- Inside a robot's base, two greased Ø18 cables roll round the upright axis as the arm turns. This part carries their upper runs and keeps them off the slack cable stored below.
- Datum: that axis and the bed. The part's centre line points to 174°.
- Supports: four posts with M5 threads, tops at z = 172, at R97 and R146, 50° to either side of the centre line.
- Cables: centre at R122, underside at z = 180 when taut; they sag from there and slide along the part.
- Clips: one holds each cable at R122, turns with the arm and passes over the part; underside at z = 178.
- At the ends of travel each cable starts to bend downward 52° from the centre line, on a radius of 78.
- Room: from R77 to R159.
- Needed: 400 a year. There is no access once the robot is built.

Sliding cable jackets need a smooth surface that won't rust, since nobody can reach it later. I use 2 mm stainless sheet, laser cut and bent, with its edges rounded by tumbling.

The flat is a sector from R90 to R153 that covers 52° each way, just where the cables stay level. Its top lies at z = 174, so a taut cable clears it by 6 mm, the passing clips clear it by 4, and a sagging cable rests on it.

At each end a straight 10 mm land leads to a ramp 18 long, bent down by 25°. The ramp drops 18 × sin 25° = 7.6 mm. Over the same 26 mm the bending cable's underside, on a radius of 78 − 9 = 69, drops about 5.1, so it slides on and off without meeting an edge. Four clearance holes for M5 match the posts.

The part in FreeCAD (millimetres):

```python
"""Harness shelf. Carries the trunks' moving runs over their fixed slack; the runs slide on and off over its two ramps.
The origin is on the upright axis, level with the posts' tops (172 above the bed); x runs along the part's centre line."""

import math
import FreeCAD as App
import Part
from FreeCAD import Vector

J1_SWING = 170
CLEAR = {3: 3.4, 4: 4.5, 5: 5.5, 6: 6.6, 8: 9, 10: 11, 12: 13.5, 14: 15, 16: 18}


def sin(degrees):
    return math.sin(math.radians(degrees))


def cos(degrees):
    return math.cos(math.radians(degrees))


def polar(angle, along, across=0):
    """A place along the ray at that angle, and anticlockwise across it."""
    return Vector(along * cos(angle) - across * sin(angle), along * sin(angle) + across * cos(angle), 0)


def both(size):
    return (-size, size)


BIGHT_ANGLE = 43
SHELF_HALF = 180 - BIGHT_ANGLE - J1_SWING / 2
SHELF_POSTS = [(radius, angle) for radius in (97, 146) for angle in both(SHELF_HALF - 2)]
SHELF_RADII, SHELF_T, SHELF_LAND, SHELF_RAMP, SHELF_DROP = (90, 153), 2, 10, 18, 25

inner, outer = SHELF_RADII
arcs = [[polar(way * angle, radius) for angle in (-SHELF_HALF, 0, SHELF_HALF)] for radius, way in ((outer, 1), (inner, -1))]
sector = Part.Wire([
    Part.Arc(*arcs[0]).toShape(),
    Part.makeLine(arcs[0][2], arcs[1][0]),
    Part.Arc(*arcs[1]).toShape(),
    Part.makeLine(arcs[1][2], arcs[0][0]),
])
shelf = Part.Face(sector).extrude(Vector(0, 0, SHELF_T))

# The ramp's section: a bent sheet, with both faces of the bend about one centre
bend = 2 * SHELF_T  # inside radius
bend_y = SHELF_LAND - bend * math.tan(math.radians(SHELF_DROP / 2))


def on_bend(radius, angle):
    return Vector(inner, bend_y + radius * sin(angle), -bend + radius * cos(angle))


under = [on_bend(bend, angle) for angle in (0, SHELF_DROP / 2, SHELF_DROP)]
over = [on_bend(bend + SHELF_T, angle) for angle in (SHELF_DROP, SHELF_DROP / 2, 0)]
low_end = Vector(inner, SHELF_LAND + SHELF_RAMP * cos(SHELF_DROP), -SHELF_RAMP * sin(SHELF_DROP))
high_end = low_end + Vector(0, SHELF_T * sin(SHELF_DROP), SHELF_T * cos(SHELF_DROP))
section = Part.Wire([
    Part.makeLine(Vector(inner, 0, 0), under[0]),
    Part.Arc(*under).toShape(),
    Part.makeLine(under[2], low_end),
    Part.makeLine(low_end, high_end),
    Part.makeLine(high_end, over[0]),
    Part.Arc(*over).toShape(),
    Part.makeLine(over[2], Vector(inner, 0, SHELF_T)),
    Part.makeLine(Vector(inner, 0, SHELF_T), Vector(inner, 0, 0)),
])
ramp = Part.Face(section).extrude(Vector(outer - inner, 0, 0))
opposite = ramp.mirror(Vector(0, 0, 0), Vector(0, 1, 0))
ramp.rotate(Vector(0, 0, 0), Vector(0, 0, 1), SHELF_HALF)
opposite.rotate(Vector(0, 0, 0), Vector(0, 0, 1), -SHELF_HALF)
shelf = shelf.multiFuse([ramp, opposite]).removeSplitter()

for radius, angle in SHELF_POSTS:
    place = polar(angle, radius)
    shelf = shelf.cut(Part.makeCylinder(CLEAR[5] / 2, SHELF_T + 2, place - Vector(0, 0, 1)))

result = shelf
Part.show(result)
```
